Our gripper closes partly by a ring-shaped piston that pushes two finger rollers forward. With x from the housing's rear face and the fingers open, here is what surrounds it.

It runs in a 16 mm bore that ends at x = 29.8; from x = 30.7 on there is a slot 8 mm wide and 30.6 high, with a round clearance of 17 mm diameter running through it on the bore's axis. A 7.45 mm rod slides through its middle. Air at 0.6 MPa acts on its rear face, which stands at x = 20.73, and must not pass inside or outside; the O-rings are 7.5 x 1.5 and 13 x 1.5.

The rollers are 4.6 mm in diameter and 5 long, one above and one below. Their axes go from x = 36.73, 11.6 mm off centre, to x = 38.20, 12.7 mm off centre. They take 47 N each and roll a little on the contact face. Low moving mass helps, at 180 cycles a minute.

The rollers sit well outside the bore, so the piston is a sleeve with a thrust plate on its nose. The plate is 26.6 mm high to reach past the rollers' outermost line of contact, and 7.7 mm wide, so the slot stops it turning.

It is 2 mm thick, with 1 mm more behind it out to 18 mm diameter. Where that thickening ends, 47 N x 3.7 mm on 7.7 x 2 mm gives 34 MPa.

The sleeve guides over 7.5 mm, and its front edge stays inside the bore after the 1.47 mm stroke. Behind the plate it narrows to 11 mm. The outer seal groove is near the rear. The rod seal's groove is set further forward, so the two do not cut into the same wall.

6061-T6 keeps it light. The sleeve, bore and grooves are turned in one chucking to stay concentric, then the plate is milled. Hard anodising gives the sliding and rolling faces their wear surface.

The part in FreeCAD (millimetres):

```python
"""Outer piston. Z runs forward from its rear face, which is at the brief's x = 20.73; X runs along the slot's height."""

import math

import FreeCAD as App
import Part
from FreeCAD import Vector

EDGE = 0.3  # edge break and lead-in
BORE = 16
SLOT_W = 8
ROD_BORE = 7.5
PLATE_H, PLATE_W, PLATE_T = 26.6, SLOT_W - 0.3, 2
PLATE_HUB_D, PLATE_R = 12, 3.5
RIB_D, RIB_T = 18, 1  # thickens the roots of both wings
PISTON_D = BORE - 0.08
SEAL_GROOVE_D = 13.45
SEAL_GROOVE_W = 2
ROD_GROOVE_D = 10
OUTER_L, OUTER_GUIDE, OUTER_NECK_D, OUTER_SEAL_AT, ROD_SEAL_AT = 13.7, 7.5, 11, 1.5, 4


def band(inner_d, outer_d, at, width):
    """A ring groove round Z."""
    outer = Part.makeCylinder(outer_d / 2, width, Vector(0, 0, at))
    return outer.cut(Part.makeCylinder(inner_d / 2, width, Vector(0, 0, at)))


def plate_outline():
    """The thrust plate that bears on both heel rollers."""
    x, y, hub_r = PLATE_H / 2, PLATE_W / 2, PLATE_HUB_D / 2
    # Centre of the fillet between the wing's side and the hub
    cy = y + PLATE_R
    cx = math.sqrt((hub_r + PLATE_R) ** 2 - cy**2)
    centre = Vector(cx, cy, 0)
    to_hub = Vector(-cx, -cy, 0).normalize()
    middle = (to_hub + Vector(0, -1, 0)).normalize()
    side = Vector(cx, y, 0)
    mid = centre + middle * PLATE_R
    hub = centre + to_hub * PLATE_R

    def opposite(p):
        return Vector(-p.x, p.y, 0)

    half = Part.Wire([
        Part.LineSegment(Vector(x, -y, 0), Vector(x, y, 0)).toShape(),
        Part.LineSegment(Vector(x, y, 0), side).toShape(),
        Part.Arc(side, mid, hub).toShape(),
        Part.Arc(hub, Vector(0, hub_r, 0), opposite(hub)).toShape(),
        Part.Arc(opposite(hub), opposite(mid), opposite(side)).toShape(),
        Part.LineSegment(opposite(side), Vector(-x, y, 0)).toShape(),
    ])
    other = half.rotated(Vector(0, 0, 0), Vector(0, 0, 1), 180)
    outline = Part.Face(Part.Wire(half.Edges + other.Edges))
    return outline.translated(Vector(0, 0, OUTER_L))


# Sleeve
piston = Part.makeCylinder(PISTON_D / 2, OUTER_GUIDE)
piston = piston.makeChamfer(EDGE, [e for e in piston.Edges if abs(e.CenterOfMass.z) < 1e-6])
neck = Part.makeCylinder(OUTER_NECK_D / 2, OUTER_L)
plate = plate_outline().extrude(Vector(0, 0, -(PLATE_T + RIB_T)))
piston = piston.fuse(neck).fuse(plate).removeSplitter()
piston = piston.cut(band(RIB_D, 2 * PLATE_H, OUTER_L - PLATE_T - RIB_T, RIB_T))
piston = piston.cut(Part.makeCylinder(ROD_BORE / 2, OUTER_L))
piston = piston.cut(Part.makeCone(ROD_BORE / 2 + EDGE, ROD_BORE / 2, EDGE))
piston = piston.cut(Part.makeCone(ROD_BORE / 2, ROD_BORE / 2 + EDGE, EDGE, Vector(0, 0, OUTER_L - EDGE)))
piston = piston.cut(band(SEAL_GROOVE_D, BORE, OUTER_SEAL_AT, SEAL_GROOVE_W))
piston = piston.cut(Part.makeCylinder(ROD_GROOVE_D / 2, SEAL_GROOVE_W, Vector(0, 0, ROD_SEAL_AT)))

result = piston.removeSplitter()
Part.show(result)
```
